Datum: the front joint face; x 0 centre plane, z 0 axle line; mm.
- Closes the tail of a sewer crawler, stores slack leads, and holds the tether's swivel.
- Front joint: gear housing, 100 wide, z −26.5 to 66.5, sealed. Four M5 screws at x ±43, z −19.5 and 53, driven from behind. The leads come out of the housing through a 14 mm hole at x 0, z 53.5.
- Swivel block: 33.4 wide, tips up 90° about y 33, z 15.8. Its flat sides, 16 from that axis, must stop on the case when level and when upright.
- Two hollow pins: 14 across up to x 22.8, 18 beyond, 30 mm flange at x 37 with two M3 at y 39, z 5.4 and 26.1. Wires leave each pin forwards at x 27.5, through an 8 mm port, with O-rings on both sides.
- A tow bridle pulls below the axle line, 300 N when the robot hangs from it.
- An M12 socket at x −26, z 44; an M6 air valve at x 0, z −12.
- Sewage, 1 bar test air. 120 a year.

Seal, swivel and tow load meet here. One milled 6061 piece, anodised, avoids a joint between the ears and the sealed wall.

- **Plate:** 17 thick, which puts its back 16 from the swivel's axis, where the block stops in both positions. A pocket 10 deep takes the slack leads and leaves a 7 back for socket and valve.
- **Ears:** x 17 to 37 on each side, with 0.3 of play beside the block. Each is bored 18 from outside down to x 22.5 and 14 from there inwards. The pin's small O-rings therefore pass the wire way in the wide bore without touching its edge.
- **Wire ways:** 9 mm holes from the pocket straight into the 18 bores.
- **Tow eyes:** 8.5 mm holes through the ears at z −13, with more than 9 of metal to the nearest edge and 20 of thickness. Half of 300 N is a light load on that.
- **Screw heads** sink 5 into the back.

The part in FreeCAD (millimetres):

```python
"""Gear case. y runs to the rear, and the front joint face lies at y 297: take 297 off for the brief's y."""

import FreeCAD as App
import Part
from FreeCAD import Vector
from math import cos, radians, sin, tan

X = Vector(1, 0, 0)
Y = Vector(0, 1, 0)
Z = Vector(0, 0, 1)
SIDES = (1, -1)
PITCH = {2: 0.4, 2.5: 0.45, 3: 0.5, 4: 0.7, 5: 0.8, 6: 1.0, 8: 1.25, 10: 1.5}
CLEAR = {2: 2.4, 2.5: 2.9, 3: 3.4, 4: 4.5, 5: 5.5, 6: 6.6, 8: 9.0}
LEAD = 0.5  # lead-in of bores
GASKET = 0.5
BELLY = -26.5
ROOM_R = 8.5
BOX_MODULE = 1
SMALL_TEETH = 26
LARGE_TEETH = 37
MOTOR_Z = BOX_MODULE * (SMALL_TEETH + LARGE_TEETH) / 2
WAIST_Z = MOTOR_Z / 2
LID_HALF, LID_Z, LID_TOP, LID_BEVEL = 40, 66.5, 75.5, 7.5
BOX_TO = 296.5
CASE_FROM, CASE_TO, CASE_HALF, CASE_TOP, CASE_R, CASE_BACK = BOX_TO + GASKET, 314, 50, LID_Z, 7, 7
CASE_SCREWS, CASE_SCREW_SINK = [(s * 43, z) for s in SIDES for z in (-19.5, 53)], 5
SWIVEL_R = 16
SWIVEL_PIN_D = 14
SWIVEL_Y = CASE_TO + SWIVEL_R
EAR_IN, EAR_STEP, EAR_WAY_X, EAR_OUT, EAR_R, EAR_BORE, EAR_WAY_D = 17, 22.5, 27.5, 37, 16, 18, 9
PIN_SCREWS = (24, 120)
TOW_EYE = (SWIVEL_Y + 2, -13)
SOCKET = (-26, 44)
VALVE_Z = -12


def outline(origin, across, *corners):
    """An upright face through corners (u, v) or (u, v, radius), with u along across and v along z."""
    points = [origin + across * c[0] + Z * c[1] for c in corners]
    bends = []
    for i, corner in enumerate(corners):
        p = points[i]
        if len(corner) == 2:
            bends.append((p, None, p))
            continue
        radius = corner[2]
        before = (points[i - 1] - p).normalize()
        after = (points[(i + 1) % len(points)] - p).normalize()
        half = before.getAngle(after) / 2
        middle = (before + after).normalize()
        reach = radius / tan(half)
        bends.append((p + before * reach, p + middle * (radius / sin(half) - radius), p + after * reach))
    edges = []
    for i, (start, middle, stop) in enumerate(bends):
        edges.append(Part.LineSegment(bends[i - 1][2], start).toShape())
        if middle is not None:
            edges.append(Part.Arc(start, middle, stop).toShape())
    return Part.Face(Part.Wire(edges))


def mirrored(*half):
    """The corners of a face that is symmetric about u = 0, from those of its right half."""
    return [*half, *[(-c[0], *c[1:]) for c in reversed(half)]]


def sink(spots, out, line):
    """Tools for a round hole of the line (radius, depth) at each spot of a face that looks along out."""
    tools = []
    for spot in spots:
        for (r1, top), (r2, depth) in zip(line, line[1:]):
            if depth == top:
                continue
            start = Vector(*spot) - out * top
            if r1 == r2:
                tools.append(Part.makeCylinder(r1, depth - top, start, -out))
            else:
                tools.append(Part.makeCone(r1, r2, depth - top, start, -out))
    return tools


def point(d, depth):
    """The end of a blind hole, as a 140 degree drill leaves it."""
    return [(d / 2, depth), (0, depth + d / 2 * tan(radians(20)))]


def drilled(spots, out, d, depth):
    return sink(spots, out, [(d / 2, 0), (d / 2, depth)])


def tapped(spots, out, m, depth):
    """A blind thread; its core hole goes on by three pitches."""
    core = round(m - PITCH[m], 1)
    return sink(spots, out, [(m / 2, 0), (m / 2, depth), (core / 2, depth), *point(core, depth + 3 * PITCH[m])])


def counterbored(spots, out, m, depth, head_d, head_depth):
    return sink(spots, out, [(head_d / 2, 0), (head_d / 2, head_depth), (CLEAR[m] / 2, head_depth), (CLEAR[m] / 2, depth)])


def seat(spots, out, d, depth):
    """A bore with a lead-in."""
    return sink(spots, out, [(d / 2 + LEAD, 0), (d / 2, LEAD), (d / 2, depth)])


def in_line(spot, out, d, length):
    """A bore right through from one side, with a lead-in at both ends."""
    return sink([spot], out, [(d / 2 + LEAD, 0), (d / 2, LEAD), (d / 2, length - LEAD), (d / 2 + LEAD, length)])


SLANT = LID_HALF + LID_TOP - LID_BEVEL  # x + z along the bevel of the case's upper corners


def case_face():
    return outline(Vector(0, CASE_FROM, 0), X, *mirrored((CASE_HALF, BELLY, CASE_R), (CASE_HALF, SLANT - CASE_HALF, 3), (SLANT - CASE_TOP, CASE_TOP, 3)))


def pocket_face():
    """The wiring pocket."""
    return outline(Vector(0, CASE_FROM, 0), X, *mirrored((29, -21.5, ROOM_R), (44.5, -6, ROOM_R), (44.5, 38, ROOM_R), (21, 61.5, ROOM_R)))


PIN_SCREW_SPOTS = [(PIN_SCREWS[0] / 2 * cos(radians(PIN_SCREWS[1])), s * PIN_SCREWS[0] / 2 * sin(radians(PIN_SCREWS[1]))) for s in SIDES]  # counted forward and up from the pin's axis; both screws lie 6 behind it

floor, end = CASE_TO - CASE_BACK, SWIVEL_Y + EAR_R
ear = [(CASE_TO, BELLY), (end, BELLY, 10), (end, WAIST_Z + EAR_R, EAR_R - 1), (CASE_TO, WAIST_Z + EAR_R)]

case = case_face().extrude(Y * (CASE_TO - CASE_FROM))
case = case.cut(pocket_face().extrude(Y * (floor - CASE_FROM)))
ears = []
holes = []
for s in SIDES:
    ears.append(outline(X * (s * EAR_IN), Y, *ear).extrude(X * (s * (EAR_OUT - EAR_IN))))
    holes += drilled([(s * EAR_OUT, *TOW_EYE)], X * s, 8.5, EAR_OUT - EAR_IN)  # eyes for the tow bridle
    holes += drilled([(s * EAR_WAY_X, floor, WAIST_Z)], -Y, EAR_WAY_D, SWIVEL_Y - floor)
    holes += seat([(s * EAR_OUT, SWIVEL_Y, WAIST_Z)], X * s, EAR_BORE, EAR_OUT - EAR_STEP)
    holes += tapped([(s * EAR_OUT, SWIVEL_Y - u, WAIST_Z + v) for u, v in PIN_SCREW_SPOTS], X * s, 3, 8.5)
holes += in_line((EAR_STEP, SWIVEL_Y, WAIST_Z), X, SWIVEL_PIN_D, 2 * EAR_STEP)
holes += counterbored([(x, CASE_TO, z) for x, z in CASE_SCREWS], Y, 5, CASE_TO - CASE_FROM, 9.5, CASE_SCREW_SINK)
holes += drilled([(SOCKET[0], floor, SOCKET[1])], -Y, 12, CASE_BACK)
holes += drilled([(0, CASE_TO, VALVE_Z)], Y, 6, CASE_BACK)
case = case.multiFuse(ears).removeSplitter()

result = case.cut(holes).removeSplitter()
Part.show(result)
```
